When an electric cylinder overruns backwards, its ball nut hits a stop that must take 130 kg at 250 mm/s and then 4,058 N of motor thrust, with no metal touching. The stop sits in a 50 mm greasy bore on a steel retainer, whose face is zero: the retainer has a 22 mm pilot 5 mm high, four screw heads 7.6 mm across and 2.2 mm high on a 41 mm circle at 45 degrees, and a 3 mm air hole at radius 20.5 mm, midway between two heads, that must stay open. The nut's flange is 48 mm across with two flats 40 mm apart, and carries four heads 9.5 mm across and 2.75 mm high on a 38 mm circle at the same angles. There is 11 mm of length to spare for the stop at rest, and 1,000 are needed a year.

The two sets of screw heads face each other, so the pad must stand well above both. At 9.5 mm thick it leaves 9.5 - 2.2 - 2.75 = 4.55 mm of free squeeze before they meet, and 4.5 mm over the pilot.

NBR withstands the grease, and 90 Shore A is stiff enough. About 800 mm² bears on the nut, so peak thrust gives 5 MPa. I estimate 1.7 mm of squeeze from that and up to 3.5 mm in a driven overrun; both need testing.

Outside it is 46 mm, which leaves room to bulge. Notches 8.2 mm wide fit round the retainer's heads and clock the pad. From 2 mm up they widen to 10.5 mm for the nut's heads. Four 4 mm notches between them keep the air hole open.

These steps suit a two-plate mould that parts at the glued face, where the pad is fullest.

The part in build123d (millimetres):

```python
"""Rear bumper. Four lobes bear on the nut's flange between its screws; the heads of the retainer's screws clock it."""

from build123d import *

BUMPER_PLAY = 0.4
RETAINER_CIRCLE = 41
REAR_BUMPER_D = 46
REAR_BUMPER_BORE = 22
REAR_BUMPER_THICK = 9.5
BUMPER_NOTCH, BUMPER_LOCATOR, BUMPER_LOCATOR_HEIGHT, BUMPER_VENT = 10.5, 8.2, 2, 4  # notches round the nut's and the retainer's screw heads
NUT_CIRCLE = 38
SCREW_ANGLES = (45, 135, 225, 315)  # of the nut's and the retainer's screws


def ring(outside, inside, height, edge=0):
    with BuildPart() as part:
        with BuildSketch():
            Circle(outside / 2)
            Circle(inside / 2, mode=Mode.SUBTRACT)
        extrude(amount=height)
        if edge:
            chamfer(part.edges().filter_by(GeomType.CIRCLE), edge)
    return part.part


def notches(width, circle, angle, z=0):
    """Four round-ended notches that run outward from that circle."""
    with BuildSketch(Plane.XY.offset(z)) as sketch:
        with PolarLocations(circle / 2 + width / 2, 4, angle):
            SlotCenterToCenter(width, width)
    return sketch.sketch


with BuildPart() as part:
    add(ring(REAR_BUMPER_D, REAR_BUMPER_BORE + BUMPER_PLAY, REAR_BUMPER_THICK))
    extrude(notches(BUMPER_LOCATOR, RETAINER_CIRCLE, SCREW_ANGLES[0]), REAR_BUMPER_THICK, mode=Mode.SUBTRACT)
    extrude(notches(BUMPER_NOTCH, NUT_CIRCLE, SCREW_ANGLES[0], BUMPER_LOCATOR_HEIGHT), REAR_BUMPER_THICK, mode=Mode.SUBTRACT)
    extrude(notches(BUMPER_VENT, RETAINER_CIRCLE, 0), REAR_BUMPER_THICK, mode=Mode.SUBTRACT)

result = part.part
```
